A welding robot's torch adapter is live, while the flange that it hangs from is earthed. Six M4 screws clamp the adapter between phenolic insulators. Their heads need something to bear on that spares the laminate.
- Screws: on a 64 mm circle, at 0° and every 60°; heads 7 mm across; 2 kN each.
- Laminate ring underneath: 74 mm outside, 36 mm bore, 3 thick, with 6.1 mm holes for insulating bushes. It should see less than 15 MPa.
- Live parts nearby: the torch, 31 mm across, on the axis; the adapter's bore, 36 mm; and a bracket whose face lies 38 mm from the axis, toward −y.
- This piece is earthed through the screws. Keep at least 4 mm of air to these live parts.

A bare head would rest on the narrow edge round a 6.1 mm hole, about 9 mm², and press over 200 MPa on the laminate. One ring under all six heads shares 12 kN over roughly 2,500 mm², or about 5 MPa on average. At 4 mm thick it is stiff enough to spread the load between the screws. Its 4.5 mm holes are smaller than the bushes, so it also keeps them in.

The rest of the shape is set by insulation:

- The bore is 44 mm, which leaves 6.5 mm to the torch and sets the edge back 4 mm from the adapter's bore.
- The outside is 74 mm, like the laminate, but cut flat at 33 mm toward −y. That leaves 5 mm to the live bracket.

S235 plate is laser cut, tumbled and zinc plated. No face needs machining.

The part in CadQuery (millimetres):

```python
"""Torch clamp ring."""

import math
import cadquery as cq


def polar(radius, angle, about=(0, 0)):
    return about[0] + radius * math.cos(math.radians(angle)), about[1] + radius * math.sin(math.radians(angle))


def pitch_circle(d, count, first=0.0, about=(0, 0)):
    return [polar(d / 2, first + 360 * k / count, about) for k in range(count)]


CLEAR = {3: 3.4, 4: 4.5, 5: 5.5, 6: 6.6, 8: 9, 10: 11, 12: 12.5, 14: 15.5, 16: 17.5}
TOOL_BOLTS = pitch_circle(64, 6)
INSULATOR_T = 3
CLAMP_RING_T = 4
CLAMP_RING_BORE = 44
ADAPTER_END = -157
ADAPTER_FLAT = -33
CLAMP_RING_Z = ADAPTER_END - INSULATOR_T
RING_OUT = [(37, CLAMP_RING_Z), (37, ADAPTER_END)]

radius = RING_OUT[0][0]
flat = (
    cq.Workplane("XY")
    .box(2 * radius, radius, CLAMP_RING_T, centered=(True, False, False))
    .translate((0, ADAPTER_FLAT - radius, 0))
)

ring = (
    cq.Workplane("XY")
    .circle(radius)
    .circle(CLAMP_RING_BORE / 2)
    .extrude(CLAMP_RING_T)
    .cut(flat)
    .faces(">Z")
    .workplane(origin=(0, 0, 0))
    .pushPoints(TOOL_BOLTS)
    .hole(CLEAR[4])
)

result = ring
```
